The middle bone of a three-part gripper finger. Datum: lower joint axis; x to the back, y up, z across, in mm.
- Lower joint: 5 mm pin. The part turns on it inside a fork 23 wide, around levers stacked to z ±8.3. It stands straight on faces 6.4 above the pin and folds 90° forward.
- Upper joint: 5 mm pin at y 38.1, held across 31. The next phalanx has lugs 22.6 wide, of radius 5.3, and stops on this part: bent 25° back on its end at y 44.5, curled 73° forward on the front of its cheeks at x −6.35.
- Front pad: 31 wide, y 9.9 to 28.7, back face at x −4.75; 4-40 screws at y 19.3, z ±9.3.
- Two couplers, 8 wide, run behind it within z ±8.4; the one at −z comes forward to x 3.4 when the tip curls.
- A spring leg at z −2.27 slants forward and bears at x −3.6, y 8.5.
- Knock: 100 N to the back at y 63.5. 600 a year.

Everything that moves the finger runs behind or through this part, so it becomes a frame: two lugs below, two cheeks above and a thin front. I mill it from 6061-T6, 12.7 mm thick.

The lugs are 2.9 mm wide and take 7 mm plain bushes for the pin. The back is hollowed to leave a 2.45 mm web behind the pad. Between y 16.6 and 26.2 a thicker bar stays. It ties the sides together and gives the pad screws 5.2 mm of thread. Half of it is cut down to x 3.4 as a bed for the coupler.

Just above the bar the load rests on two walls, 4 × 11.1 mm. The knock bends them with 100 N × 36.5 mm = 3.65 N m, about 22 MPa.

The flat shoulder 6.4 mm above the lower pin is the stop for both the straight and the folded position. A 3.2 mm notch gives the spring leg an edge to lie on.

The part in CadQuery (millimetres):

```python
"""Middle phalanx."""

from math import cos, radians, sin, tan
import cadquery as cq

MIDDLE = 38.1
HALF_W, HALF_T, HEEL = 15.5, 6.35, 6.4
CHEEK, LUG_OUT, LUG_IN, WEB_GAP = 11.5, 11.3, 8.4, 6.6
EDGE = 0.3
PIN = 5
BUSH_D = 7
RECESS = 1.6
MIDDLE_PAD = (9.8, 28.8)
SCREW_Z = 9.3
MIDDLE_BACK = (16.6, 26.2)
RELIEF_X = -2.3
COUPLER_BED = 3.4
WIRE = 0.8
COIL_PITCH = 0.85
COIL_R = 5.3
LEG_SLANT, LEG_SEAT_X, NOTCH_W = 61, -3.6, 3.2  # the middle spring's legs slant forward through notches, and lie on their edges
PITCH = 0.635
UNC4 = 2.845
TIGHT = -0.02


def block(x, y, z):
    return cq.Workplane("XY", origin=(x[0], y[0], z[0])).box(x[1] - x[0], y[1] - y[0], z[1] - z[0], centered=False)


SLOT_R = 1.6  # the cutter's radius in the forks


def fork(start, end, low, high, front=-20):
    """Clears a fork between two heights and two sides, from the back as far as 'front'."""
    return block((front, 20), (start, end), (low, high)).edges("|X").fillet(SLOT_R)


LEG_Z = COIL_PITCH * (5 + LEG_SLANT / 180) / 2  # where the middle spring's legs leave its coil
LEG_EDGE = (COIL_R + WIRE / 2 - LEG_SEAT_X * cos(radians(LEG_SLANT))) / sin(radians(LEG_SLANT))  # from the pin to the edge that a leg lies on

# Two lugs below, two cheeks above; the shoulder and the cheeks' square backs and flat fronts are the stops.
top = MIDDLE + HEEL
piece = (
    cq.Workplane("XY", origin=(0, 0, -HALF_W))
    .moveTo(-HALF_T, HEEL)
    .lineTo(HALF_T, HEEL)
    .lineTo(HALF_T, top)
    .lineTo(0, top)
    .threePointArc((-HALF_T * sin(radians(45)), top - HALF_T + HALF_T * cos(radians(45))), (-HALF_T, top - HALF_T))
    .close()
    .extrude(2 * HALF_W)
    .faces("|Z").edges().chamfer(EDGE)
)

# the lugs' chamfered edges lead them into a fork; above the pin they stay sharp
lugs = (
    cq.Workplane("XY", origin=(0, 0, -LUG_OUT))
    .center(0, 7.5)
    .slot2D(15 + 2 * HALF_T, 2 * HALF_T, 90)
    .extrude(2 * LUG_OUT)
    .faces("|Z").edges().chamfer(EDGE)
    .union(block((-HALF_T, HALF_T), (0, 15), (-LUG_OUT, LUG_OUT)))
)
piece = piece.union(lugs)

piece = (
    piece
    .cut(fork(-20, WEB_GAP, -LUG_IN, LUG_IN))
    .cut(fork(-20, MIDDLE_BACK[0], -LUG_IN, LUG_IN, RELIEF_X))
    .cut(fork(MIDDLE - WEB_GAP - 0.6, MIDDLE + 20, -CHEEK, CHEEK))
    .cut(fork(MIDDLE_BACK[1], MIDDLE + 20, -CHEEK, CHEEK, RELIEF_X))
    .cut(block((-20, RECESS - HALF_T), MIDDLE_PAD, (-20, 20)))
)

for reach, floor in ((LEG_EDGE, 20), (LEG_EDGE + 3, LEG_SEAT_X)):
    notch = (
        cq.Workplane("YZ", origin=(-20, 0, 0))
        .center((reach - NOTCH_W / 2) / 2, -LEG_Z)
        .slot2D(reach + NOTCH_W / 2, NOTCH_W)
        .extrude(floor + 20)
    )
    piece = piece.cut(notch)

# reamed holes for the bush and the pin
for y, z, d, sink in ((0, LUG_OUT, BUSH_D + TIGHT, BUSH_D + 2 * EDGE), (MIDDLE, HALF_W, PIN, PIN + 2 * EDGE)):
    piece = (
        piece.copyWorkplane(cq.Workplane("XY", origin=(0, y, z)))
        .pushPoints([(0, 0)])
        .cskHole(d, sink, 90)
    )

# tapped holes for the pad's screws
tap_depth = 5.2
pilot = round(20 * (UNC4 - PITCH)) / 20
pilot_depth = tap_depth + 2 * PITCH
for z in (SCREW_Z, -SCREW_Z):
    tapped = (
        cq.Workplane("XY", origin=(RECESS - HALF_T, sum(MIDDLE_PAD) / 2, z))
        .polyline([
            (0, 0),
            (0, UNC4 / 2),
            (tap_depth, UNC4 / 2),
            (tap_depth, pilot / 2),
            (pilot_depth, pilot / 2),
            (pilot_depth + pilot / 2 / tan(radians(70)), 0),
        ])
        .close()
        .revolve(360, (0, 0, 0), (1, 0, 0))
    )
    piece = piece.cut(tapped)

piece = piece.cut(block((COUPLER_BED, 20), (10, 30), (-LUG_IN, 0)))  # the coupler at -z sinks in here when the tip curls

result = piece
```
